Fingers open a steel drawer by this recessed grip, which fits a cut-out 122.4 mm wide and 31.9 mm high with 6 mm upper corners. From the middle of the cut-out's lower edge, on the drawer's face, the sheet is 0.8 mm thick with a 1.5 mm backing behind it, 2.58 mm in all when coated. The backing's window is level with the cut-out below and 1.4 mm higher above. Nothing may stand more than 5 mm proud of the face. The drawer's contents begin 26 mm behind it, and a lock cam sweeps the space more than 44 mm up, from 13 mm back. It must go in from the front by hand, hide the cut edges and survive a 200 N tug; 80,000 a year.

At 80,000 a year a mould pays, and ABS is springy enough to be its own fastener. The rim, 125 x 33.5 mm and 1.2 mm proud, covers the cut edges by 0.7 to 1.3 mm. Behind it a pocket about 19 mm deep slopes upwards, with a roof that rises behind the rim. Fingers pull on that roof, and it bears on the steel backing, so the snaps don't take the main force.

Two forks hang under the floor near the side walls, each with two prongs 13 mm long, 5 mm wide and 1.4 mm thick. They lift 0.8 mm while passing the sheet, which at their slope of 24 degrees bends them 0.88 mm, a strain of about 1.5 x 1.4 x 0.88 / 13² = 1.1%, which ABS recovers from. They then drop behind the backing.

Walls are 1.8 mm. The mould opens along the pocket's 45 degree slope, so it needs no slide, and the pocket's sides have about 1.1 degrees of draft along it, behind a mouth whose sides are straight for 2.6 mm. The prong roots are the doubtful spot, so a sample must be pulled before release.

The model, in FreeCAD:

```python
"""Pull. Its forks stand near the side walls, where the floor is stiff. Origin: middle of its lower edge, on the drawer's face, 0.7 mm below the cut-out's lower edge."""

import FreeCAD as App
import Part
from FreeCAD import Vector
from math import cos, radians, tan

PULL_W = 125
PULL_H = 33.5
PULL_R = 7.5
PULL_RIM = 3.3
PULL_PROUD, PULL_LAND, PULL_DEEP, PULL_FLOOR = 1.2, 1.4, 18, 46
PULL_WALL, PULL_LIP, PULL_ROOF, PULL_FILLET = 1.8, 1.4, 43, 0.5  # the roof rises behind the lip
PULL_DRAW, PULL_DRAFT, PULL_REACH = 45, 1.5, 38          # slope, side draft (square to the face, so 1.1 along the slope) and length of the pocket
PULL_COVER, PULL_SEAT_W, PULL_SEAT_D = 0.7, 121, 2       # the rim hides the cut-out's lower edge by this, on which the pull sits, and the cut-out's other edges by more
SNAP, SNAP_X, SNAP_Y, SNAP_SLOPE = 0.8, 54, 3.3, 24      # catch, place and slope of two forks; lifted, their tips still pass front and backing (2.6 coated) by 0.3
FORK_W, FORK_L, FORK_T, FORK_SLOT = 13, 17, 1.4, 3       # each prong is its own spring and lead-in
FORK_ROOT, FORK_WEDGE, FORK_RIB = 4, 0.2, 12             # length that its rib holds; bevel of the tips, which takes up play; height of the rib


def arch(width, low, high, radius, y):
    """A rectangle with round upper corners."""
    x = width / 2
    inset = radius * (1 - cos(radians(45)))
    lines = [
        Part.LineSegment(Vector(-x, y, low), Vector(x, y, low)),
        Part.LineSegment(Vector(x, y, low), Vector(x, y, high - radius)),
        Part.Arc(Vector(x, y, high - radius), Vector(x - inset, y, high - inset), Vector(x - radius, y, high)),
        Part.LineSegment(Vector(x - radius, y, high), Vector(radius - x, y, high)),
        Part.Arc(Vector(radius - x, y, high), Vector(inset - x, y, high - inset), Vector(-x, y, high - radius)),
        Part.LineSegment(Vector(-x, y, high - radius), Vector(-x, y, low)),
    ]
    return Part.Wire([line.toShape() for line in lines])


def pull_cup(wall, start):
    """The pull's sloping pocket from depth start on, grown by wall."""
    floor, roof = radians(PULL_FLOOR), radians(PULL_ROOF)
    sections = []
    for y in (start, PULL_DEEP + wall):
        low = PULL_LAND + (y + PULL_PROUD) * tan(floor) - wall / cos(floor)
        high = PULL_H - PULL_RIM + (y - PULL_LIP) * tan(roof) + wall / cos(roof)
        width = PULL_W - 2 * (PULL_RIM - wall + (y - PULL_LIP) * tan(radians(PULL_DRAFT)))
        sections.append(arch(width, low, high, PULL_R - PULL_RIM + wall, y))
    beyond = Part.makeBox(2 * PULL_W, 2 * PULL_W, PULL_W, Vector(-PULL_W, -PULL_W, PULL_REACH + wall))
    beyond = beyond.rotated(Vector(0, 0, 0), Vector(1, 0, 0), PULL_DRAW - 90)
    cup = Part.makeLoft(sections, True, False).cut(beyond)
    edges = [edge for edge in cup.Edges if edge.CenterOfMass.y > start + 1]
    return cup.makeFillet(PULL_FILLET + wall, edges)


def pull_pocket():
    """The room for the fingers, with its mouth."""
    below = Part.makeBox(2 * PULL_W, 2 * PULL_W, PULL_W, Vector(-PULL_W, -PULL_W, -PULL_W))
    below = below.rotated(Vector(0, 0, 0), Vector(1, 0, 0), PULL_FLOOR)
    below = below.translated(Vector(0, -PULL_PROUD, PULL_LAND))
    outline = arch(PULL_W - 2 * PULL_RIM, PULL_LAND, PULL_H - PULL_RIM, PULL_R - PULL_RIM, -PULL_PROUD)
    mouth = Part.Face(outline).extrude(Vector(0, PULL_PROUD + PULL_LIP, 0))
    return mouth.cut(below).fuse(pull_cup(0, PULL_LIP)).removeSplitter()


def pull_seat():
    """The room under the pull's seat; the back of the rim is bevelled there, so that the mould needs no slide."""
    low = PULL_COVER - PULL_SEAT_D * tan(radians(PULL_DRAW - PULL_DRAFT))
    x = -PULL_SEAT_W / 2
    outline = Part.makePolygon([
        Vector(x, 0, PULL_COVER),
        Vector(x, -PULL_SEAT_D, low),
        Vector(x, PULL_SEAT_D, low),
        Vector(x, PULL_SEAT_D, PULL_COVER),
        Vector(x, 0, PULL_COVER),
    ])
    return Part.Face(outline).extrude(Vector(PULL_SEAT_W, 0, 0))


def trapezoid(bottom, top, start, length):
    """A bar along y, as high as a prong is thick, from its half widths at the bottom and top."""
    outline = Part.makePolygon([
        Vector(-bottom, start, 0),
        Vector(bottom, start, 0),
        Vector(top, start, FORK_T),
        Vector(-top, start, FORK_T),
        Vector(-bottom, start, 0),
    ])
    return Part.Face(outline).extrude(Vector(0, length, 0))


def pull_fork():
    """Two prongs that spring up past a rib, which hangs them under the pull's floor. Origin: between the lower edges of their tips."""
    draft = tan(radians(PULL_DRAFT))
    top = FORK_W / 2
    bottom = top - FORK_T * draft
    drafted = trapezoid(bottom, top, -2 * FORK_L, 4 * FORK_L)

    radius = FORK_SLOT / 2
    narrow = radius - FORK_T * draft
    end = FORK_L - FORK_ROOT - radius
    slot = trapezoid(radius, narrow, -end, 2 * end).fuse(
        Part.makeCone(radius, narrow, FORK_T, Vector(0, end, 0), Vector(0, 0, 1), 180)
    )

    x, y = FORK_T / 2, (FORK_L + SNAP_Y) / 2
    inset = FORK_RIB * draft
    rib = Part.makeWedge(-x, 0, -y, inset - y, inset - x, x, FORK_RIB, y, y - inset, x - inset)
    rib = rib.rotated(Vector(0, 0, 0), Vector(1, 0, 0), 90)
    rib = rib.translated(Vector(0, (FORK_L - SNAP_Y) / 2, FORK_T))

    side = Part.makePolygon([
        Vector(-FORK_W, 0, 0),
        Vector(-FORK_W, FORK_L, 0),
        Vector(-FORK_W, FORK_L, FORK_T),
        Vector(-FORK_W, -FORK_WEDGE, FORK_T),
        Vector(-FORK_W, 0, 0),
    ])
    prongs = Part.Face(side).extrude(Vector(2 * FORK_W, 0, 0))
    return prongs.common(drafted).cut(slot).fuse(rib)


def fork_place(x=0):
    """Where a fork lies in the pull: its tips point at the backing, just behind the window's lower edge."""
    return App.Placement(Vector(x, SNAP_Y, PULL_COVER - SNAP), App.Rotation(Vector(1, 0, 0), SNAP_SLOPE))


right = pull_fork()
left = right.copy()
right.Placement = fork_place(SNAP_X)
left.Placement = fork_place(-SNAP_X)
front = Part.makeBox(2 * PULL_W, PULL_W, 2 * PULL_W, Vector(-PULL_W, -PULL_W, -PULL_W))
rim = Part.Face(arch(PULL_W, 0, PULL_H, PULL_R, 0)).extrude(Vector(0, -PULL_PROUD, 0))

result = (
    right.fuse(left)
    .cut(front)
    .fuse(rim)
    .fuse(pull_cup(PULL_WALL, 0))
    .cut(pull_seat())
    .cut(pull_pocket())
    .removeSplitter()
)
Part.show(result)
```
